A toddler's short stump sits in a rigid cradle, and this piece lies between them. It must hold the arm on without any strap.

- Datum: x along the forearm's axis from the wrist toward the elbow.
- Cradle, inside: closed at x = 85.5; 43.5 x 41.5 mm at x = 98, 50 x 50 at 112, 51 x 53 at 121 and 52 x 54 at the mouth, x = 129, where its centre lies 13 mm lower than at the closed end and it tips down 31 degrees. A groove 2.5 mm deep runs round it at x = 96 to 99.5. There is a 2 mm air hole at the closed end.
- Stump: 47 mm across the elbow's bones at x = 112. Behind them, at x = 121, the flesh can be pressed in to 42 mm at the sides.
- Load: an arm of about 0.2 kg and a toy of 0.2 kg hang from it, 4 N in all, with jerks.
- Worn on bare skin all day; taken out by a parent and washed.
- 40 a year, each to its own scan.

Skin contact, daily washing and a stretchy grip point to silicone. It is cast between two mould halves round a form of the stump, and peeled off that form.

The wall is 1.4 mm, which fills the gap between the bones and the cradle. At x = 121 it thickens by 3.2 mm on each side. These pads narrow the way to 42 mm behind the 47 mm bones, and that step carries the 4 N. How it holds against jerks has to be tried on the child. The bones must also pass the pads whenever the arm goes on or off. At x = 121 the rigid cradle leaves them 2 mm on each side, and the silicone there is 4.6 mm thick, so it must give by 2.6 mm, more than half. Whether they pass without hurting has to be tried too, first with pads of 1.6 mm, which need to give by only 1 mm. But these narrow the way only to 45 mm, a step of 1 mm on each side instead of 2.6 mm, so the hold has to be tried with the same pads.

A bead 2.5 mm high fills the cradle's groove, so the liner stays when the arm is pulled off. With the stump in place the bead cannot fold inward. Empty, the liner folds and comes out through the mouth.

A 2 mm vent in the tip meets the cradle's hole. Without it, trapped air would keep the stump from seating behind the pads. The mouth thins to 0.9 mm at its rim, over the last 3 mm at the sides and the last 0.5 mm above and below, to lead the stump in.

The model, in build123d:

```python
"""Liner."""

import functools
import math
from build123d import *

WALL = 2
EDGE_BREAK = 0.3
LINER_T = 1.4
LINER_ROWS = [(85.5, -4.5, 0, 10, 10), (87.6, -4.6, 0, 23, 22), (92, -5, 4, 35, 33.5), (98, -6, 10, 43.5, 41.5), (105, -7.9, 17, 48.3, 46.5), (112.5, -10.6, 23, 50.2, 50), (121, -14.3, 28, 51, 52.8), (128.6, -17.6, 31, 52, 54.4)]
LINER_SECTIONS, LINER_LIP, LINER_MOUTH = 18, 0.9, 4
CONDYLE_PADS = [0, 0, 0, 0, 0, 0, 3.2, 1.4]  # the liner is so much thicker at each side, and grips behind the elbow's bones
BEAD_X, BEAD_H = (96, 99.5), 2.5  # the liner's bead lies in a groove all round the cradle
VENT_D = 2  # through the liner's tip and the cradle: the air gets out, so that the stump seats behind the pads
OVAL_POINTS = 16


def across(x, z, tilt, y=0):
    """A plane across the limb; with a positive tilt the limb falls toward the fingers."""
    a = math.radians(tilt)
    return Plane((x, y, z), x_dir=(0, 1, 0), z_dir=(math.cos(a), 0, math.sin(a)))


def ring(plane, points):
    return Wire([Edge.make_spline([plane.from_local_coords(p) for p in points], periodic=True, parameters=list(range(len(points) + 1)))])


def oval_loft(rows, inset=0):
    """A smooth body through ovals (x, y, z, tilt, width, height)."""
    turns = [k * math.tau / OVAL_POINTS for k in range(OVAL_POINTS)]
    return Solid.make_loft([ring(across(x, z, tilt, y), [((width / 2 - inset) * math.sin(t), (inset - height / 2) * math.cos(t)) for t in turns]) for x, y, z, tilt, width, height in rows])


def even(rows, count, places=3):
    """Rows at even steps, on curves through the given ones that never overshoot them."""
    steps = [math.dist(a[:places], b[:places]) for a, b in zip(rows, rows[1:])]
    rates = [[(v - u) / h for u, v in zip(a, b)] for a, b, h in zip(rows, rows[1:], steps)]
    slopes = [rates[0], *([2 * p * q / (p + q) if p * q > 0 else 0 for p, q in zip(a, b)] for a, b in zip(rates, rates[1:])), rates[-1]]
    out = []
    for i in range(count):
        s, k = i * sum(steps) / (count - 1), 0
        while k < len(steps) - 1 and s > steps[k]:
            s, k = s - steps[k], k + 1
        t, h = s / steps[k], steps[k]
        out.append([(1 + 2 * t) * (1 - t) ** 2 * a + t * (1 - t) ** 2 * h * p + t * t * (3 - 2 * t) * b + t * t * (t - 1) * h * q for a, b, p, q in zip(rows[k], rows[k + 1], slopes[k], slopes[k + 1])])
    return out


def turned(points, plane=Plane.XY):
    """The outline (x, r), revolved about the plane's x axis."""
    with BuildPart() as body:
        with BuildSketch(plane):
            Polygon(*points, align=None)
        revolve(axis=Axis(plane.origin, plane.x_dir))
    return body.part


def block(x, y, z):
    with BuildPart() as body:
        with Locations((sum(x) / 2, sum(y) / 2, sum(z) / 2)):
            Box(x[1] - x[0], y[1] - y[0], z[1] - z[0])
    return body.part


def cuff_loft(rows, inset=0):
    return oval_loft([(x, 0, z, -tilt, width, height) for x, z, tilt, width, height in rows], inset)


@functools.cache
def liner_body(inset, pads=False):
    """The liner's outside, or with its pads the stump's room in it."""
    rows = even([(*row, pad * pads) for row, pad in zip(LINER_ROWS, CONDYLE_PADS)], LINER_SECTIONS, 4)
    flares = [math.radians(80), *(math.atan2((b[4] - a[4]) / 2, b[0] - a[0]) for a, b in zip(rows, rows[2:])), 0]
    return cuff_loft([(x + inset * math.sin(flare), z, tilt, width - 2 * (pad + inset * math.cos(flare)), height - 2 * inset * math.cos(flare)) for (x, z, tilt, width, height, pad), flare in zip(rows, flares)])


def liner_rim(inside=0):
    x, z, tilt, *_ = LINER_ROWS[-1]
    return across(x, z, -tilt).offset(-inside)


def liner_outside(grow=0):
    """The liner with its bead, as a solid."""
    with BuildPart() as body:
        add(liner_body(-BEAD_H - grow))
        add(block((BEAD_X[0] - 2 * grow, BEAD_X[1] + grow), (-45, 45), (-45, 45)), mode=Mode.INTERSECT)
        add(liner_body(-grow))
    return body.part


def vent():
    x, z, *_ = LINER_ROWS[0]
    return turned([(x - WALL, 0), (x - WALL, VENT_D / 2), (x + WALL, VENT_D / 2), (x + WALL, 0)], Plane.XY.offset(z))


def liner_wall():
    *_, tilt, width, height = LINER_ROWS[-1]
    mouth = [(liner_rim(depth).origin.X, liner_rim(depth).origin.Z, tilt, width - 2 * depth, height - 2 * depth) for depth in (LINER_MOUTH, -EDGE_BREAK)]
    with BuildPart() as wall:
        add(liner_outside())
        add(liner_body(LINER_T, True), mode=Mode.SUBTRACT)
        add(cuff_loft(mouth, LINER_LIP), mode=Mode.SUBTRACT)  # leads the stump in
    return wall.part


with BuildPart() as liner:
    add(liner_wall())
    add(vent(), mode=Mode.SUBTRACT)

result = liner.part
```
